- Upright that carries the hoisting eye of a wall-washing robot, clear above its spray heads. It is used only to raise the robot from its stand.
- Heights count from the deck's top face.
- The deck is 10 thick and tapped M10 right through.
- A bush with a bore of 12.1 steadies it from 85 to 102.
- At the top, a sleeve with an M12 thread covers it from 298 to 313. The eye above has its centre at 361.
- Hoisting: 1,100 N straight up. Once free, the robot hangs nose up, and 680 N pulls at 27° to the mast.
- Salt spray and knocks.
- Number needed: 40 a year.

The slanting pull decides the material. Its side part is 680 x sin 27° = 309 N, which bends the mast where it leaves the bush, 259 mm below the eye. On a 12 mm round that makes 309 x 259 / 170 = 470 MPa. Annealed stainless would stay bent. 42CrMo4 bar, bought quenched and tempered, yields at about 750 MPa.

- The bar keeps its full 12 mm from end to end, so only threads and chamfers are cut.
- Both M12 threads are cut on the full size and run out without an undercut, since bending reaches them too.
- The foot passes 8 mm through the deck, for a thin M12 lock nut. Its thread is 20 mm long, so that the run-out stays clear of the deck. The deck's designer is asked to tap the hole M12 instead of M10.
- The nut is 6 mm high, and the slide's rod leaves only 4 mm under the foot's end. So the nut is held under the deck first, and the foot is screwed down through it. Grease on the thread spares the bush's O-ring, and sealant under the nut keeps water out of the housing above.
- In the straight pull, the core of the foot's thread carries 1,100 / 76 = 14 MPa. Bending asks far more: a bush that only props the mast sends half of the 309 x 259 = 80,000 N mm back to the deck. That makes 40,000 / 94 = 430 MPa in the core, against the bar's 750.
- An M10 foot with a shoulder on the deck would be easier to set, but the same bending would make 40,000 / 44.8 = 890 MPa in the 7.7 mm neck under that shoulder. The tightened shoulder would take a share, but not one to hang a robot on.
- Chrome plating on a layer of nickel keeps the salt off; chrome alone has fine cracks. Steel this strong is baked straight after plating, so that hydrogen does not crack it.

The part in FreeCAD (millimetres):

```python
"""Mast. Its eye lifts the robot upright from its stand, off the steel. On a wall no rope is made fast to it: the safety rope goes to the anchor eye.
It is of bar that is sold quenched and tempered, and both its M12 threads are of the bar's full size and run out without an undercut. The foot's thread is 20 long.
Z counts from the wall under the robot, so that the deck's top face lies at 222."""

import FreeCAD as App
import Part
from FreeCAD import Vector

LID_TOP = 144
CARRIAGE_TOP = LID_TOP + 30
POST_H = 38
DECK_Z = CARRIAGE_TOP + POST_H
MAST_D = 12
MAST_END = DECK_Z - 8  # room for a thin M12 lock nut under the deck
MAST_TOP = 535

mast = Part.makeCylinder(MAST_D / 2, MAST_TOP - MAST_END, Vector(0, 0, MAST_END))
end_edges = [e for e in mast.Edges if isinstance(e.Curve, Part.Circle)]

result = mast.makeChamfer(1, end_edges)
Part.show(result)
```
